The operator looks at this cover all day: it closes the front and the near end of a printing carriage 305 mm long. The lower 150 mm holds a circuit board that needs air and is 175 mm deep to the carriage's backbone plate, which is 8 mm thick; above it, up to 365 mm, is a tank space only 70 mm deep. The operator must be able to see the four tanks, which stand between 257 and 363 mm up, one behind each column of front threads. Behind the front are M4 threads at 123 and 245 mm height, 47.5, 117.5, 187.5 and 257.5 mm from the near end, and the backbone's end has M3 threads at 25 and 125 mm height. It comes off for service, and cables leave by the far end, which has a wall of its own that starts 16.5 mm behind the front face. 200 a year.

Front and near end can be one sheet, which leaves no seam where the operator looks. I cut it from 1.52 mm 5052 aluminium by laser and fold it. The bends have a 5 mm inside radius, so no sharp corner stands out on a part that moves past people. At the far end a 16 mm return stiffens the free edge.

The end wall is cut to the carriage's stepped shape: full depth up to 150 mm, then 70 mm deep.

Seven upright slots, 54 x 9 mm, give a view of the tanks. The middle one falls between two of them, but each tank has at least one slot in front of it. Low down, 28 slots of 56 x 3 mm give the board about 4,600 mm² of opening, and are too narrow for a finger.

Eight M4 and two M3 screws hold it. Five 3.4 mm holes near the lower row of M4 screws are spares, with no thread behind them. Nothing passes through it, so it lifts straight off. The blank is too big for tumbling, so its cut edges are brushed by hand before folding, and then it is powder coated.

CAD program (build123d, mm):

```python
"""Carriage cover. No cable or tube passes through it, so ten screws free it.

x = 0 is the backbone plate's face toward the front, which lies at x = -175; y = 0 is the near end, z = 0 the underside.
"""

from collections import defaultdict
from build123d import *

SHEET = 1.52
PLATE_8 = 7.94
CLEAR = {3: 3.4, 4: 4.5, 5: 5.5, 6: 6.6, 8: 9}
EDGE_BREAK = 0.3
PROFILE = 40
HOUSING_LENGTH, HOUSING_HEIGHT, HOUSING_THICK, HOUSING_BEND = 305, 365, 70, 5
BOX_WIDTH, BOX_HEIGHT = 175, 150
INSIDE, TANK_WALL = SHEET - BOX_WIDTH, HOUSING_THICK - BOX_WIDTH
HOUSING_MID = HOUSING_LENGTH / 2
TANK_PITCH = 70
TANK_Y = [HOUSING_MID + (k - 1.5) * TANK_PITCH for k in range(4)]
SIGHT_SLOTS, SIGHT_PITCH, SIGHT_SLOT, SIGHT_Z = 7, 38, (54, 9), 311
VENTS, VENT_PITCH, VENT, VENT_Z = 28, 9, (56, 3), 52
COVER_ROWS, COVER_SPARES = (123, 245), [(38, 135), (165, 135), (284, 135), (22, 106), (165, 106)]
END_SCREWS = (25, 125)
COVER_RETURN = 16
X, Y, Z = Vector(1, 0, 0), Vector(0, 1, 0), Vector(0, 0, 1)
CUT = Mode.SUBTRACT


def outline(corners):
    """A closed outline through (u, v) or (u, v, corner radius)."""
    with BuildSketch(mode=Mode.PRIVATE) as sketch:
        Polygon(*[corner[:2] for corner in corners], align=None)
        for u, v, *radius in corners:
            if radius:
                fillet(sketch.vertices().sort_by_distance((u, v, 0))[0], radius[0])
    return sketch.sketch


def folded(path, thickness=SHEET, radius=None):
    """The section of a folded sheet. The metal lies to the left of the path; radius is the inside bend radius."""
    radius = radius or thickness
    points = [Vector(point) for point in path]
    normals = [Z.cross((b - a).normalized()) for a, b in zip(points, points[1:])]
    near, far = [], []
    for point, before, after in zip(points, normals[:1] + normals, normals + normals[-1:]):
        other = point + (before + after) * (thickness / (1 + before.dot(after)))
        turn = before.cross(after).Z
        radii = [(), ()] if abs(turn) < 1e-9 else [(radius + thickness,), (radius,)][:: 1 if turn > 0 else -1]
        near.append((point.X, point.Y, *radii[0]))
        far.append((other.X, other.Y, *radii[1]))
    return outline(near + far[::-1])


def circles(points, diameter):
    with BuildSketch(mode=Mode.PRIVATE) as sketch:
        with Locations(*points):
            Circle(diameter / 2)
    return sketch.sketch


def prism(axis, sketch, start, end, mode=Mode.ADD):
    """Extrudes a sketch along an axis, from start to end. The sketch is in (y, z) for "x", (x, z) for "y", (x, y) for "z"."""
    plane, way = {"x": (Plane.YZ, X), "y": (Plane.XZ, Y), "z": (Plane.XY, Z)}[axis]
    extrude(Pos(way * start) * plane.location * sketch, end - start, dir=way, mode=mode)


def holes(axis, points, diameter, start, end):
    prism(axis, circles(points, diameter), start, end, CUT)


def cut_edges(sheet):
    """The edges of a sheet piece's outline, windows and slots, on both its faces. Round holes are left out: screws cover all but the five spares."""
    beside = defaultdict(list)
    for face in sheet.faces():
        for edge in face.edges():
            beside[edge].append(face)
    skin, edges = list(sheet.faces().sort_by(SortBy.AREA)[-2:]), []
    for face in skin:
        for edge in face.edges().filter_by(lambda edge: not edge.is_closed):
            other = next(neighbour for neighbour in beside[edge] if neighbour != face)
            if face.normal_at(edge @ 0.5).dot(other.normal_at(edge @ 0.5)) < 0.5:
                edges.append(edge)
            elif other not in skin:
                skin.append(other)
    return edges


brushed = True

face = (-BOX_WIDTH, INSIDE)
with BuildPart() as cover:
    prism("z", folded([(COVER_RETURN - BOX_WIDTH, HOUSING_LENGTH), (-BOX_WIDTH, HOUSING_LENGTH), (-BOX_WIDTH, 0), (PLATE_8, 0)],
                      radius=HOUSING_BEND), 0, HOUSING_HEIGHT)
    prism("y", outline([(TANK_WALL, BOX_HEIGHT, 1), (PROFILE, BOX_HEIGHT), (PROFILE, HOUSING_HEIGHT), (TANK_WALL, HOUSING_HEIGHT)]), 0, SHEET,
          CUT)
    with BuildSketch(Plane.YZ.offset(-BOX_WIDTH)):
        with Locations((HOUSING_MID, SIGHT_Z)), GridLocations(SIGHT_PITCH, 0, SIGHT_SLOTS, 1):
            SlotOverall(*SIGHT_SLOT, rotation=90)
        with Locations((HOUSING_MID, VENT_Z)), GridLocations(VENT_PITCH, 0, VENTS, 1):
            SlotOverall(*VENT, rotation=90)
    extrude(amount=SHEET, mode=CUT)
    holes("x", [(y, z) for y in TANK_Y for z in COVER_ROWS], CLEAR[4], *face)
    holes("x", COVER_SPARES, CLEAR[3], *face)
    holes("y", [(PLATE_8 / 2, z) for z in END_SCREWS], CLEAR[3], 0, SHEET)
    if brushed:
        chamfer(cut_edges(cover), EDGE_BREAK)  # broken by brushing

result = cover.part
```
